Two 1 mm plastic cowl shells meet edge to edge along each side of a UAV's engine bay, and ten small fixings, 600 a year, must hold them together from inside while the upper one still comes off for service. At each, an M3 x 8 screw with a 0.8 mm washer enters through the upper shell 6 mm above the split, and nothing can reach behind it with a spanner. The lower shell turns inward by 5° at the split. Expect engine shake and petrol mist.

With no access behind, the thread has to stay in the cowl. Each fixing is a strip of 3 mm aluminium 6061-T6, bonded inside the lower shell and standing up behind the upper one, where it is tapped M3. Three millimetres give six turns of thread, which plastic of 1 mm could not.

The strip is 22 mm long and 8 wide. Its hole lies 4 mm from the top end, with 2.5 mm of metal round it. Below the split 12 mm remain, a glue face of 96 mm².

It is creased by 5° exactly at the split, 6 mm below the hole. A flat strip would touch one shell and stand off the other, and the screw would then pull the joint out of line. The blank is cut by laser and creased over a wide radius, since this temper cracks in a tight bend; drilling and tapping follow.

The model, in build123d:

```python
"""Cowl tab. Bonded into the lower cowl, creased to lie on both halves and tapped for the upper one's screw.

Origin: the middle of the hole, on the face that lies against the shells. x runs down, z outward; the split is at x = 6."""

from math import radians, tan
from build123d import *

TAB_T = 3
COWL_TAB = (8, 22, 4)
TAB_CREASE = 5  # degrees between the cowl's halves at their split
COWL_SPLIT = -3
CHEEK_Z = 3
COWL_TAB_FACE = [(down, min(CHEEK_Z - COWL_SPLIT - down, 0) * tan(radians(TAB_CREASE))) for down in (-COWL_TAB[2], CHEEK_Z - COWL_SPLIT, COWL_TAB[1] - COWL_TAB[2])]


def figure(points, r=0):
    """A polygon, with round corners."""
    turn = sum(a[0] * b[1] - a[1] * b[0] for a, b in zip(points, [*points[1:], points[0]]))
    with BuildSketch() as sketch:
        Polygon(*(points if turn > 0 else points[::-1]), align=None)
        if r:
            fillet(sketch.vertices(), r)
    return sketch.face()


with BuildPart() as tab:
    with BuildSketch(Plane.XZ):
        add(figure(COWL_TAB_FACE + [(x, z - TAB_T) for x, z in COWL_TAB_FACE[::-1]]))
    extrude(amount=COWL_TAB[0] / 2, both=True)
    Hole(1.5)

result = tab.part
```
